The cam that shuts a wire clamp hangs from this part, which ties it back to the clamp's body. Heights count from the plate under the clamp and distances from the wire: the body has a groove 16 mm wide, its floor at 34.5 mm, open from a height of 15 mm to the body's top at 28 mm, with two holes for M4 screws at a height of 21 mm, 4 mm either side of the middle; the cam's pivot stands at 64 mm, with a 13.96 mm shoulder at a height of 15 mm and an M8x1 end 10 mm long above it, and the cam turns just below, its top at 14.8 mm. When somebody pulls the greased lever hard, the pivot is pushed away from the wire with 4,000 N at a height of 8.4 mm; the yearly number is 300.

The cam's force acts well below this link, so it has to resist bending more than tension. It is a bar of C45, 15.96 mm wide and 13 mm high, which fills the height between the cam and the body's top and clears the cam by 0.2 mm.

The force lies 13.1 mm below the bar's middle and gives 4,000 × 13.1 = 52.4 N·m. Beside the pivot about 7 mm of width is left, so bending comes to about 52,400 / (7 × 13² / 6) = 266 MPa. The pull itself adds 4,000 / (7 × 13) = 44 MPa, so the underside bears about 310 MPa. Normalised C45 of this thickness yields at about 340 MPa: the bar holds, with only a tenth to spare.

The root fits the body's groove, which keeps the bar from swinging sideways, and has two M4 threads in its end face. The far end is round.

The pivot's thread is cut in one set-up with the underside. The pivot's shoulder bears on that face, and if the two were not square the pivot would lean. Above the 10 mm of thread that the pivot fills, the hole opens to 9 mm. The link is milled and nickel plated.

The part in FreeCAD (millimetres):

```python
"""Top link. Let into the clamp body and screwed to it; the cam hangs under its round end."""

import FreeCAD as App
import Part
from FreeCAD import Vector

PITCH = {2: 0.4, 3: 0.5, 4: 0.7, 5: 0.8, 6: 1, 8: 1.25}  # ISO metric coarse
CORE = {2: 1.6, 3: 2.5, 4: 3.3, 5: 4.2, 6: 5, 8: 6.8}  # tap drills
EDGE, MOUTH = 0.3, 0.5  # broken edges; lead-ins of seats and spigots
RUN = 0.04  # running clearance, taken off the shaft
TAP_DEEP = {3: 8, 4: 13, 5: 12, 6: 14}  # blind threads
BODY_Y = (-35.5, -5.5)
BODY_H = 28
TUNNEL_H = 15
LINK_W, LINK_END, LINK_GROOVE, PIVOT_Y = 16, -75, 1, -64
LINK_SCREW_PITCH = 8
LINK_SCREW_H = 21
LINK_RECESS_D = 9  # over the pivot's end
STUD = 8
STUD_L = 10
LINK_ROOT = BODY_Y[0] + LINK_GROOVE
DOWN = Vector(0, 0, -1)


def both(size):
    return -size / 2, size / 2


def bore(d, depth, mouth, way):
    return Part.makeCylinder(d / 2, depth, mouth, way)


def drilled(d, depth, mouth, way):
    """A blind hole that ends in the drill's point."""
    point = Part.makeCone(d / 2, 0, 0.3 * d, mouth + way * depth, way)
    return bore(d, depth, mouth, way).fuse(point)


def tapped(m, mouth, way, depth=None):
    """A blind thread, drilled three pitches deeper."""
    depth = depth or TAP_DEEP[m]
    return bore(m, depth, mouth, way).fuse(drilled(CORE[m], depth + 3 * PITCH[m], mouth, way))


def seat(d, depth, mouth, way, lead_in=MOUTH):
    """A bore with a chamfered mouth: here the recess over the pivot's end, which needs no close fit."""
    chamfered = Part.makeCone(d / 2 + lead_in, d / 2, lead_in, mouth, way)
    return bore(d, depth, mouth, way).fuse(chamfered)


r = (LINK_W - RUN) / 2
root_left = Vector(-r, LINK_ROOT, TUNNEL_H)
root_right = Vector(r, LINK_ROOT, TUNNEL_H)
end_left = Vector(-r, LINK_END + r, TUNNEL_H)
end_right = Vector(r, LINK_END + r, TUNNEL_H)
outline = Part.Wire([
    Part.LineSegment(root_right, root_left).toShape(),
    Part.LineSegment(root_left, end_left).toShape(),
    Part.Arc(end_left, Vector(0, LINK_END, TUNNEL_H), end_right).toShape(),
    Part.LineSegment(end_right, root_right).toShape(),
])
link = Part.Face(outline).extrude(Vector(0, 0, BODY_H - TUNNEL_H))
link = link.makeChamfer(EDGE, [e for e in link.Edges if e.BoundBox.ZLength < 0.01])

pivot = Vector(0, PIVOT_Y, BODY_H)
link = link.cut(seat(LINK_RECESS_D, BODY_H - TUNNEL_H - STUD_L, pivot, DOWN))
link = link.cut(bore(STUD, BODY_H - TUNNEL_H, pivot, DOWN))  # M8x1
for x in both(LINK_SCREW_PITCH):
    link = link.cut(tapped(4, Vector(x, LINK_ROOT, LINK_SCREW_H), Vector(0, -1, 0)))

result = link.removeSplitter()
Part.show(result)
```
